A fishing rod's foregrip has two foam sleeves, and this ring fills the gap between them. Take the rear sleeve's front face as the datum: the rod blank is 18.58 mm across there and narrows by 0.011 mm per mm towards the tip. The rear sleeve ends at 33.6 mm diameter and the front one starts at 36 mm, no more than 20 mm further on. The ring slides down from the thin end of the blank onto wet epoxy. Hands pass over it, in salt spray and strong sun; 300 are needed a year.

The ring carries little load, so weather and feel decide it. ASA stands up to sun and salt, and it turns and polishes well from 40 mm bar. A mould would hardly pay at 300 a year.

It is 17 mm long. Both ends are 34 mm across, close to the rear foam and 1 mm below the front foam at the radius. Between them it rises to a 38 mm crown over 2 mm slopes, whose upper corners are rounded to 3 mm so that no edge catches a hand.

The bore follows the blank's taper with 0.3 mm of play on the diameter, from 18.88 down to 18.69 mm. That leaves an even film of epoxy and lets the ring slide freely until it reaches its place.

The part in FreeCAD (millimetres):

```python
"""Grip band."""

import FreeCAD as App
import Part
from FreeCAD import Vector

GLUE = 0.3  # play on the diameter of an epoxied seat
FERRULE_L = 93
BLANK_END = 1476
BLANK_D = 20.5
BLANK_TIP_D = 5.2
TAPER = (BLANK_D - BLANK_TIP_D) / (BLANK_END - FERRULE_L) / 2
REAR_CONE = [(0, 15.5), (11, 20.3, 40), (31, 21)]
REAR_GRIP = [(0, 21), (12, 18.3, 60), (77, 16.4, 900), (143, 16.8)]
BAND = [(0, 17), (2, 19, 3), (15, 19, 3), (17, 17)]
REAR_GRIP_AT = FERRULE_L + REAR_CONE[-1][0]
BAND_AT = REAR_GRIP_AT + REAR_GRIP[-1][0]


def blank_r(x):
    return BLANK_D / 2 - TAPER * (x - FERRULE_L)


corners = BAND
at = BAND_AT
play = GLUE

length = corners[-1][0]
points = [c[:2] for c in corners]
points += [(length, blank_r(at + length) + play / 2), (0, blank_r(at) + play / 2)]

outline = Part.makePolygon([Vector(x, y, 0) for x, y in [*points, points[0]]])
band = Part.Face(outline).revolve(Vector(0, 0, 0), Vector(1, 0, 0), 360)

rims = [
    e
    for e in band.Edges
    if isinstance(e.Curve, Part.Circle) and abs(e.Curve.Radius - corners[1][1]) < 1e-6
]
result = band.makeFillet(corners[1][2], rims)
Part.show(result)
```
